- Protects the outer edge of a clear plastic fin that meets pool walls.
- Datum: the fin's pivot, as (behind, above) at rest, with y from the robot's middle plane.
- The fin's rim lies between y = 120.5 and 127.5. Its corners, with radii, are (181, 24, R47), (200.5, 67.5, R62), (200.5, 103.5, R8), (125, 106.5, R56) and (96, 79, R25).
- Cover it from about (115, 95), round the top, to about (183, 34).
- A float stands on the face at y = 127.5, from 2.5 mm inside the rim.
- A gate stub, 4.4 mm long, 2.2 mm high from y = 120.5 and up to 0.7 mm proud, sits on the rear edge at 93 above.
- It is glued, and must hold itself while the glue sets.
- Knocks, sun, chlorine.
- 30,000 a year.

Sun and pool chemicals decide the material: ASA keeps its colour and toughness outdoors. The guard is a channel that follows the rim with 0.08 mm of play and a wall of about 2.2 mm. Its lip reaches 2.1 mm over the outer face, which just stays clear of the float.

Three clips, 18.4 mm wide, hook 0.46 mm under the rim's inner edge and, with the lip, hold the guard across the fin. Slits of 1.8 mm on both sides part each clip from the wall, but it is 2.1 mm thick and free for only 4 mm: reckoned as a cantilever, snapping it over the rim would strain it by about 9%, and ASA yields near 3%. So the guard isn't pressed on from the outer face, but slid on in the fin's plane, from behind and above. It wraps less than half a turn of the rim, so clips and lip don't stop it from sliding off the same way. Until the glue has set, a strip of adhesive tape does. It is 12 mm wide and runs over the guard's top, between the two clips there, from the fin's inner face to the outer one, or to the float if that is on already. The guard can't slide off without lifting there, and it weighs only 4 g, so the fin may lie any way up. In this one direction, then, the guard doesn't hold itself: each takes a strip, put on and peeled off by hand. Above each clip the lip is left open, so the mould reaches the barb straight and no slide is needed. A pocket 0.7 mm deep takes the gate stub, which then needn't be trimmed flush.

The part in build123d (millimetres):

```python
"""Near guard. The outlines' (x, z) run behind and above from the robot's origin, where the fin's pivot is (-19, 132).
They are built as X and Y, and the brief's y as Z."""

import functools
from math import atan2, cos, radians, tan
from build123d import *

DRAFT = 1
SHUT_DRAFT = 3
ARM_Y = 166.5
BLADE_Y = 127.5
ARM_RIM_Y = 120.5
ARM = [(-39.5, 112.5, 8), (-13, 128.3, 30), (42, 123, 45), (70, 143, 10), (92, 143, 40), (162, 156, 47), (181.5, 199.5, 62), (181.5, 235.5, 8),
       (106, 238.5, 56), (77, 211, 25), (64, 175, 30), (16, 154, 90), (-37, 147.5, 18)]
GUARD_SPAN = [(99, 222), (92, 234), (92, 250), (195, 250), (195, 160), (170, 160), (150, 178), (150, 222)]
GUARD_CLIPS = [(116, 236, 12), (158, 236.5, -2), (181.5, 212, 90)]  # x, z, direction of the rim
ARM_GATE, GATE_POCKET = (225.2, 4.4, 2.2), 0.7  # z, width and height of the gate on the arm's trailing edge; a pocket in the guard takes its stub
CUT, KEEP = Mode.SUBTRACT, Mode.INTERSECT


def rect(x0, x1, y0, y1, radius=0):
    return [(x0, y0, radius), (x1, y0, radius), (x1, y1, radius), (x0, y1, radius)]


def sketch(corners, z=0, inset=0, on_axis=False):
    """A face through corners at height z, drawn in by inset."""
    points = [Vector(c[0], c[1], z) for c in corners]
    sense = 1 if sum(p.cross(q).Z for p, q in zip(points, points[1:] + points[:1])) > 0 else -1
    ends = []
    for k, point in enumerate(points):
        a, b = (point - points[k - 1]).normalized(), (points[(k + 1) % len(points)] - point).normalized()
        turn = atan2(a.cross(b).Z, a.dot(b))
        corner = point + Vector(-a.Y - b.Y, a.X + b.X) * (sense * inset / (1 + a.dot(b)))
        if on_axis and point.X == 0:
            corner = Vector(0, corner.Y, z)
        if len(corners[k]) > 2 and corners[k][2]:
            radius = max(corners[k][2] - inset * (1 if turn * sense > 0 else -1), 0.3)
            reach, rise = radius * tan(abs(turn) / 2), radius * (1 / cos(turn / 2) - 1)
            ends.append((corner - a * reach, corner + (b - a).normalized() * rise, corner + b * reach))
        else:
            ends.append((corner,))
    edges = []
    for here, after in zip(ends, ends[1:] + ends[:1]):
        if len(here) == 3:
            edges.append(Edge.make_three_point_arc(*here))
        edges.append(Edge.make_line(here[-1], after[0]))
    return Face(Wire(edges))


def walls(corners, z0, z1, draft=DRAFT, inset=0):
    """The two sketches of a drafted wall: as given at z0, narrower at z1."""
    return [sketch(corners, z0, inset), sketch(corners, z1, inset + abs(z1 - z0) * tan(radians(draft)))]


def prism(corners, z0, z1, draft=DRAFT, inset=0):
    return Solid.make_loft([face.outer_wire() for face in walls(corners, z0, z1, draft, inset)], ruled=True)


def arm_outline(inset=0, z0=ARM_RIM_Y - 3, z1=ARM_Y + 1):
    return prism(ARM, z0, z1, DRAFT, inset + (z0 - ARM_RIM_Y) * tan(radians(DRAFT)))


GUARD_Z, CLIP_W, SLIT_W = (ARM_RIM_Y - 1.6, BLADE_Y + 1.7), 18.4, 1.8


def at_clips(shape):
    return [Pos(x, z) * Rot(0, 0, angle) * shape for x, z, angle in GUARD_CLIPS]


def clip_windows():
    """The lip is open above each clip, so that the mould reaches its barb."""
    z0, z1 = ARM_RIM_Y - 0.05, GUARD_Z[1] + 1
    return [window & prism(ARM, z0, z1, -DRAFT, -0.1) for window in at_clips(prism(rect(-CLIP_W / 2, CLIP_W / 2, -6, 6), z0, z1, -SHUT_DRAFT))]


def clip_slits():
    return [slit for side in (1, -1) for slit in at_clips(prism(rect(side * (CLIP_W / 2 + 0.2), side * (CLIP_W / 2 + 0.2 + SLIT_W), -6, 6), GUARD_Z[0], BLADE_Y - 3, SHUT_DRAFT))]


def guard_room():
    """The arm's rim, and the pocket over its gate."""
    (z, wide, high), x = ARM_GATE, ARM[7][0]
    pocket = prism(rect(x - 2, x + GATE_POCKET + 0.15, z - wide / 2 - 0.7, z + wide / 2 + 0.7), GUARD_Z[0], ARM_RIM_Y + high + 0.8)
    return arm_outline(-0.08, GUARD_Z[0], BLADE_Y + 0.05) + pocket


@functools.cache
def make_near_guard():
    """A channel on the blade's rim; while the glue sets, three clips between slits hold it across the blade, and a strip of tape along it."""
    low, top = GUARD_Z
    with BuildPart() as guard:
        loft(walls(ARM, low, top, 2, -2.4), ruled=True)
        add(guard_room(), mode=CUT)
        add(arm_outline(2.1, BLADE_Y, top + 1), mode=CUT)
        barb = prism(ARM, low, ARM_RIM_Y - 0.05, 0, -1) - prism(ARM, low, ARM_RIM_Y - 0.05, 20, -0.1)
        add([clip & barb for clip in at_clips(prism(rect(-CLIP_W / 2, CLIP_W / 2, -6, 6), low - 1, ARM_RIM_Y, 0))])
        add([*clip_windows(), *clip_slits()], mode=CUT)
        loft(walls(GUARD_SPAN, low, top, SHUT_DRAFT), ruled=True, mode=KEEP)
    return guard.part


result = make_near_guard()
```
